- Keeps dust out of a wafer-carrying pod, at the joint between its door and its dome. There is no pressure difference.
- Datum: the seal line, 249.5 x 258.5 mm with R18.25 corners, and the floor of the door's groove as height 0.
- Door: the groove is 2.1 mm wide and centred 5 mm inside the seal line. Its inner wall is 4 mm high, its outer wall 2.2 mm. Beyond lies an open channel, from 2.8 mm inside the line to 3.8 mm outside it, with its floor at 0.
- Dome: an edge 1 mm wide comes down on the seal line to height 2.6 mm. The flange above it is at 4.5 mm.
- When a full pod is carried, the edge may rise by an estimated 0.8 mm. The joint must stay shut.
- All round, it may push back with 40 N at most.
- 18 to 60 °C, wiped clean, no grease; it shares the wafers' air.
- Renewed yearly by hand.
- 5,000 a year.

The seal line is 985 mm long, so 40 N allows only 0.04 N/mm. A squeezed solid cord would need far more, so a lip bends instead.

The lip is 1 mm thick and its top lies at 4 mm, so the dome's edge bends it by 1.4 mm. The bent lip slopes, so it touches only the inner corner of that edge, 3.4 mm from the foot. With E taken as 3 MPa, that needs 3 x 3 x (1³/12) x 1.4/3.4³ = 0.027 N/mm, or 26 N all round. A lip of 1.3 mm would need 3 x 3 x (1.3³/12) x 1.4/3.4³ = 0.059 N/mm, or 58 N, which is 18 N over the limit. If the edge rises 0.8 mm, 0.6 mm of bend is left. The lip's underside starts 0.8 mm above the groove's outer wall, so it bends freely, and it runs 1.8 mm past the seal line to catch the whole edge.

The solid foot is 2.5 mm wide and grips the 2.1 mm groove without glue, so it can be pulled out each year. Its bottom narrows to 1.6 mm to enter.

FKM of 55 Shore A suits the clean air. It is compression moulded, with the parting under the lip, so no flash lies on the sealing face.

The part in CadQuery (millimetres):

```python
"""Gasket. Of 55 Shore A, drawn free. Its solid barbed foot is rolled into the groove, and the sealing edge bends its lip with about 0.03 N a mm"""

from math import radians, tan
import cadquery as cq

WALL = 3.5
BODY_X, BODY_Y, BODY_R = 126.5, 131, 20
SEAL_X, SEAL_Y, SEAL_R = BODY_X - WALL / 2, BODY_Y - WALL / 2, BODY_R - WALL / 2
GROOVE_AT = -5
GROOVE_W = 2.1
GASKET_H, LIP_T, LIP_AT, GASKET_FOOT, BARB_Z = 4, 1, 1.8, 2.5, 0.8


def drafted(sketch, start, end, draft):
    """Extrudes a sketch from height start to height end, up or down, narrowing as it goes."""
    return cq.Workplane("XY", origin=(0, 0, start)).placeSketch(sketch).extrude(end - start, taper=draft)


def seal_outline(offset):
    """The line of the seal, grown by offset."""
    return (
        cq.Sketch()
        .rect(2 * (SEAL_X + offset), 2 * (SEAL_Y + offset))
        .vertices()
        .fillet(SEAL_R + offset)
    )


def seal_ring(at, width, start, end, draft):
    """A band along the seal whose two sides close in from start to end."""
    outer = drafted(seal_outline(at + width / 2), start, end, draft)
    inner = drafted(seal_outline(at - width / 2 + abs(end - start) * tan(radians(draft))), end, start, draft)
    return outer.cut(inner)


back, lip_z = GROOVE_AT - GROOVE_W / 2 - 0.05, GASKET_H - LIP_T
gasket = (
    seal_ring(GROOVE_AT, GASKET_FOOT, BARB_Z, 0, 30)
    .union(seal_ring(GROOVE_AT, GASKET_FOOT, BARB_Z, lip_z, 5))
    .union(seal_ring((back + LIP_AT) / 2, LIP_AT - back, lip_z, GASKET_H, 5))
)

result = gasket
```
